Folding drone blades are moulded in glass-filled nylon, with a round root 40 mm across and 17 mm thick, and each needs a bearing eye moulded into the middle of that root. We use 1,600 a year.

The eye turns on a fixed steel bush of 11.88 mm diameter, with a flat plastic washer against each face of the root. In flight the blade pulls on it with 3.6 kN, straight outward; on the ground it swings by a quarter turn or more at each folding, in wet and dusty air. The nylon round the eye should have an even thickness, so that it cools without voids, and must not be overloaded where it bears on the eye.

Nylon alone would wear on the bush, so the eye is aluminium, hard anodised because it swings there. With a 12 mm bore over the root's full 17 mm, 3.6 kN presses with 18 MPa.

A plain sleeve of 16 mm would load the nylon with 3,600 / (16 × 17) = 13 MPa and leave a solid ring 12 mm thick round it. I add a collar in the middle, 31 mm across and 8 mm high. The bearing area grows to 392 mm², so the pressure falls to 9 MPa. The collar also leaves 4.5 mm of nylon outside it and 4.5 mm above and below, the even wall that the moulding wants.

Small chamfers break the collar's edges, where the nylon would otherwise meet a sharp corner. The piece is round throughout, so it is bored, turned and parted off the bar, and its other end is finished in a second collet.

The model, in build123d:

```python
"""Blade liner. It bears on the bush; its collar spreads the blade's 3.6 kN over the root, and keeps the nylon round it to an even wall."""

import math
from build123d import *

ROOT_T = 17
BLADE_EYE = 12
LINER_D, LINER_COLLAR = 16, (31, 8)  # moulded into the root


def outline(points):
    """A face through (x, y) corners; a third number rounds that corner."""
    edges, last, first = [], None, None
    for k, p in enumerate(points):
        here, before, after = Vector(p[:2]), Vector(points[k - 1][:2]), Vector(points[(k + 1) % len(points)][:2])
        start = end = here
        if len(p) > 2 and p[2]:
            a, b = (before - here).normalized(), (after - here).normalized()
            half = math.acos(a.dot(b)) / 2
            start, end = here + a * p[2] / math.tan(half), here + b * p[2] / math.tan(half)
            edges.append(Edge.make_three_point_arc(start, here + (a + b).normalized() * p[2] * (1 / math.sin(half) - 1), end))
        if last is not None and (start - last).length > 1e-6:
            edges.append(Edge.make_line(last, start))
        first, last = start if first is None else first, end
    if (first - last).length > 1e-6:
        edges.append(Edge.make_line(last, first))
    face = Face(Wire(edges))
    return face if face.normal_at().Z > 0 else -face


def turned(profile):
    """The piece that a (radius, z) profile gives about Z."""
    with BuildPart() as part:
        with BuildSketch(Plane.XZ):
            add(outline(profile))
        revolve(axis=Axis.Z)
    return part.part


LINER_R, LINER_Z = LINER_COLLAR[0] / 2, LINER_COLLAR[1] / 2
LINER_HALF = [(LINER_D / 2, ROOT_T / 2), (LINER_D / 2, LINER_Z + 0.5), (LINER_D / 2 + 0.5, LINER_Z), (LINER_R - 0.5, LINER_Z), (LINER_R, LINER_Z - 0.5)]
bore = BLADE_EYE

half = [(bore / 2, ROOT_T / 2), *LINER_HALF]

result = turned(half + [(r, -z) for r, z in half[::-1]])
```
